Height and swivel of a trainer's arm unit are each locked by a bought index plunger with an M16 x 1.5 body. Turning its knob one turn presses the body's plain nose, 13 across and 5 long, on an inner tube. Between nose and knob collar the body has 24 of thread. This piece holds the plunger on the outer tube: once on a 70 x 2 tube and once on a 76 x 3 one, each with a 19 mm hole. From the outer tube's surface, the clamped knob's collar comes down to 24 on the first and 21 on the second. On the first, a cover with a 26 mm hole surrounds the piece between 18 and 21. A user's pull of 320 N on one grip puts up to 320 N on the second tube's pin, along the tube. The grip's middle lies 199 to the side of the first tube, which leans by 26 degrees, so the same pull twists the inner tube there by 57 N m. That can put 1,900 N on the first pin, round the tube. The yearly need is 600.

The thread must bear clamping by hand thousands of times, so I give it length. The boss stands 19 above the tube, 2 short of the lower knob collar, and a 2 mm spigot adds to that on the second tube. On the first, the clamped plunger's thread ends at the tube's surface. Even with the plunger backed off by a turn of 1.5, about 17 of thread stays engaged, more than one diameter.

S235 bar, turned and tapped through, welds to either tube. The spigot of 18.8 centres it in the 19 mm hole and does not stand into the bore, where the inner tube slides. The weld round the boss, 72 long and 2 thick, takes the 1,900 N at 13 MPa in shear and, with a lever of 6 down to the inner tube's wall, 14 MPa in bending, far below the 235 at which S235 yields. At 23 outside, 3.5 of wall remains round the thread and 1.5 of air to the cover's hole. A thicker boss would soon touch the cover. Chamfers of 0.5 at both ends of the bore help the plunger start.

CAD program (CadQuery, mm):

```python
"""Pin boss."""

import cadquery as cq

EDGE = 0.5  # lead-in chamfer of turned pieces
TUBE_WALL = 2
BOSS_D = 23
BOSS_L = 19
BOSS_SPIGOT = 19
CLAMP_THREAD = 16

spigot = (
    cq.Workplane("XY")
    .circle((BOSS_SPIGOT - 0.2) / 2)
    .extrude(-TUBE_WALL)
    .faces("<Z")
    .edges()
    .chamfer(EDGE)
)

result = (
    cq.Workplane("XY")
    .circle(BOSS_D / 2)
    .extrude(BOSS_L)
    .faces("<Z or >Z")
    .edges()
    .chamfer(EDGE)
    .union(spigot)
    .faces(">Z")
    .workplane()
    .hole(CLAMP_THREAD)
    .edges("%CIRCLE")
    .edges(cq.selectors.RadiusNthSelector(0))
    .chamfer(EDGE)
)
```
